- Needed: 300 a year, for the rear of a pipe crawler. The part is the fixed half of the hinge that joins the towing cable's tail link to the chassis.
- Datum: the chassis' flat rear face, on the cable's axis.
- Chassis: four M4 threads at ±21 mm across and ±13 mm up.
- Hinge axis: crosswise, 53 mm behind the datum.
- Tail link: a fork with cheeks 5.6 mm thick and 30.4 mm apart, bored 6.1 mm for one shoulder screw from each side (shoulder 6 mm across and 9 mm long, M5 thread 7 mm long). The flat floor between the cheeks lies 14.1 mm from the hinge axis.
- Motion: free from 3° below level to upright, and held at both ends.
- A 4 mm electric lead runs along the axis, from the chassis into the link, and must follow the whole swing.
- Load: 2,000 N along the cable. Sewage and grit.

The pull of 2,000 N and the two end stops shape this piece. It is milled from 6061-T6, tumbled and anodised.

- **Flange:** 54 × 38 × 6 mm, with four clearance holes. A straight pull puts 500 N on each M4 screw.
- **Tongue:** 30 mm wide, which leaves 0.2 mm to each cheek of the fork.
- **Pivots:** the screws' shoulders are sunk 3 mm into the tongue, so the pull bears on smooth steel and the threads see only part of the bending. On average each side sees 1,000 / (6 × 3) = 56 MPa.
- **Stops:** the nose is round, 13.95 mm in radius, and clears the fork's floor at 14.1 mm. Below the axis it is built out to a flat that leans 3°, where the link rests. The tongue's top, 14 mm above the axis, stops the upright link.
- **Lead:** a 7 mm hole leads from the chassis to a 9 mm slot that is open upward, so the lead can bend as the tail rises.

CAD program (build123d, mm):

```python
"""Tail knuckle. x runs aft and z up; the datum, on the chassis' rear face and the cable's axis, is at (192, 0, 11)."""

from math import cos, radians, tan
from typing import NamedTuple
from build123d import *

SUB = Mode.SUBTRACT
DOWN = (Align.CENTER, Align.CENTER, Align.MAX)
FORE = (-1, 0, 0)
AFT = (1, 0, 0)
TOP = (0, 0, 1)
BOTH = (-1, 1)


def at(x, y, z, way=TOP):
    """A place whose z axis points that way."""
    return Plane((x, y, z), x_dir=(0, 1, 0) if way[0] and not way[2] else Vector(0, 1, 0).cross(Vector(way)) if way[0] else (1, 0, 0), z_dir=way).location


class Screws(NamedTuple):
    """A set of like screws. places: under the heads; grip: from there to the tapped face."""
    standard: str
    d: float
    length: float
    grip: float
    places: list

    def seen_from(self, frame):
        return self._replace(places=[frame.inverse() * p for p in self.places])

    def on(self, *frames):
        return self._replace(places=[f * p for f in frames for p in self.places])


CAP = "ISO4762"
SUNK = "ISO10642"
CLEAR = {1.6: 1.8, 2: 2.4, 2.5: 2.9, 3: 3.4, 4: 4.5, 5: 5.5, 6: 6.6}
HEAD = {1.6: 3, 2: 3.8, 2.5: 4.5, 3: 5.5, 4: 7, 5: 8.5}
TAIL_X = 192
TAIL_Z = 11
TAIL_PIVOT = 245
TAIL_DROOP = 3
KNUCKLE_R = 14
KNUCKLE_HALF = 15
KNUCKLE_T = 6
TAIL_SINK = 3  # the pivot screws' shoulders stand so deep in the knuckle, to bear the tether's pull
KNUCKLE_SCREWS = Screws(CAP, 4, 12, KNUCKLE_T, [at(TAIL_X + KNUCKLE_T, y * 21, TAIL_Z + z * 13, AFT) for y in BOTH for z in BOTH])


def holes(places, d, deep):
    with Locations(*places):
        Cylinder(d / 2, deep, align=DOWN, mode=SUB)


def stepped(places, *points):
    """A stepped hole through (radius, depth) at each place."""
    half = Plane.XZ * profile((0, -points[0][1]), *((r, -deep) for r, deep in points), (0, -points[-1][1]))
    with Locations(*places):
        add(Solid.revolve(half.face(), 360, Axis.Z), mode=SUB)


def clear_for(screws, sunk=0):
    """Clearance holes, with countersinks, or counterbores of that depth."""
    d, r = screws.d, CLEAR[screws.d] / 2
    if screws.standard == SUNK:
        seat = (1.12 * d, 0), (r, 1.12 * d - r)
    elif sunk:
        seat = (HEAD[d] / 2 + 0.2, -sunk), (HEAD[d] / 2 + 0.2, 0), (r, 0)
    else:
        seat = (r, -5),
    stepped(screws.places, *seat, (r, screws.grip))


def slab(x, y, z, r=0, mode=Mode.ADD):
    """A block between those limits, with upright corners of radius r."""
    with BuildSketch(Plane.XY.offset(min(z))) as plan:
        with Locations((sum(x) / 2, sum(y) / 2)):
            RectangleRounded(x[1] - x[0], y[1] - y[0], r) if r else Rectangle(x[1] - x[0], y[1] - y[0])
    extrude(plan.sketch, abs(z[1] - z[0]), mode=mode)


def prism(plane, outline, start, end, mode=Mode.ADD):
    """An outline on a plane, drawn out between two heights above it."""
    extrude(plane.offset(start).location * outline, end - start, dir=plane.z_dir, mode=mode)


def profile(*points):
    """A polygon of (x, y) or (x, y, corner radius)."""
    with BuildSketch() as sketch:
        with BuildLine():
            Polyline(*(p[:2] for p in points), close=True)
        make_face()
        for x, y, r in (p for p in points if len(p) == 3):
            fillet(sketch.vertices().sort_by_distance((x, y, 0))[0], r)
    return sketch.sketch


def rounded(x, y, r):
    return profile((x[0], y[0], r), (x[1], y[0], r), (x[1], y[1], r), (x[0], y[1], r))


def disc(d):
    with BuildSketch() as sketch:
        Circle(d / 2)
    return sketch.sketch


x0, r = TAIL_X + KNUCKLE_T, KNUCKLE_R
stop = lambda z: (TAIL_PIVOT + (r + 0.1) / cos(radians(TAIL_DROOP)) + z * tan(radians(TAIL_DROOP)), TAIL_Z + z)
with BuildPart() as part:
    prism(Plane.YZ, rounded((-27, 27), (TAIL_Z - 19, TAIL_Z + 19), 5), TAIL_X, x0)
    prism(Plane.XZ, profile((x0, TAIL_Z - r), stop(-r), stop(-3), (TAIL_PIVOT, TAIL_Z), (TAIL_PIVOT, TAIL_Z + r), (x0, TAIL_Z + r)), -KNUCKLE_HALF, KNUCKLE_HALF)
    prism(Plane.XZ, Pos(TAIL_PIVOT, TAIL_Z) * disc(2 * r - 0.1), -KNUCKLE_HALF, KNUCKLE_HALF)
    slab((TAIL_PIVOT - 14, TAIL_PIVOT + 25), (-4.5, 4.5), (TAIL_Z - 5, TAIL_Z + r), 4.2, SUB)
    holes([at(TAIL_X, 0, TAIL_Z, FORE)], 7, TAIL_PIVOT - TAIL_X)
    pivots = [at(TAIL_PIVOT, s * KNUCKLE_HALF, TAIL_Z, (0, s, 0)) for s in BOTH]
    holes(pivots, 5, KNUCKLE_HALF)
    holes(pivots, 6, TAIL_SINK)
    clear_for(KNUCKLE_SCREWS)

result = part.part
```
